- Keeps a toothed belt from wandering off the inner end of a pulley in a pool cleaner's wheel drive.
- The pulley's flat end face is the datum. Its toothed drum is 41.3 mm across, has a rim between its two belt lanes, 6.6 mm from the datum, and is moulded with a draw along the shaft.
- The belt is 6 mm wide and its back runs at 43.6 mm diameter.
- The shaft is 6 mm and turns with the pulley at 30 rpm.
- A ball bearing's face lies 4.7 mm from the datum. Its inner ring is 10.2 mm outside, its outer ring stands still, and the shaft needs 0.4 mm of end play.
- The frame's wall starts 2.6 mm from the datum and has a 15.4 mm opening round the shaft.
- Only light side force from the belt. Pool water with some grit.
- Quantity: 60,000 a year.

If this rim were part of the pulley, the tooth grooves would be closed at both ends and couldn't draw along the shaft. It is therefore a loose disc, shut in between pulley and bearing, and needs no fastener.

The disc is 47 mm across, so it stands 1.7 mm above the belt's back. At 1.5 mm thick it clears the frame's wall by 1.1 mm. A short hub passes through the opening in that wall and stops 0.4 mm from the bearing, which is the end play asked for. Its nose is 9.4 mm across, so it can rub only on the inner ring, which turns with it.

The bore is 6.2 mm with a lead-in, an easy fit that slides on by hand. Acetal wears well against a wet belt. The part is moulded in a simple two-part tool that opens along the shaft.

The part in OpenSCAD (millimetres):

```openscad
// Pulley flange. The belt's inner guide, shut in between the pulley and the bearing.
//
// z runs along the shaft from the middle of the pulley, which has two belt lanes with a divider between them.
// The pulley's end face, the datum, lies at z = -7.3, and the hub points to -z, toward the bearing.

$fn = 96;

SHAFT_D = 6;
END_PLAY = 0.4;
BELT_W = 6;
FLANGE_R = 23.5;
FLANGE_T = 1.5;
DIVIDER_T = 1.4;
LANE_Y = -63.5;  // the middle of the pulleys
LANE_W = BELT_W + 0.6;  // the room of one belt
PULLEY_W = 2 * LANE_W + DIVIDER_T;
RIGHT_BEARING_Y = -51.5;
HUB_D = 9.4;  // at the nose
HUB_DRAFT = 3;

function lean(height, degrees) = height * tan(degrees);

top = -PULLEY_W / 2;
nose = LANE_Y - RIGHT_BEARING_Y + END_PLAY;
back = top - FLANGE_T;  // the flange's face toward the bearing

rotate_extrude()
    polygon([
        // flange
        [SHAFT_D / 2 + 0.1, top],
        [FLANGE_R, top],
        [FLANGE_R, back],
        // hub, thicker toward its root
        [HUB_D / 2 + lean(back - nose, HUB_DRAFT), back],
        [HUB_D / 2, nose],
        // bore, with a chamfer at the nose
        [SHAFT_D / 2 + 0.45, nose],
        [SHAFT_D / 2 + 0.15, nose + 0.3]
    ]);
```
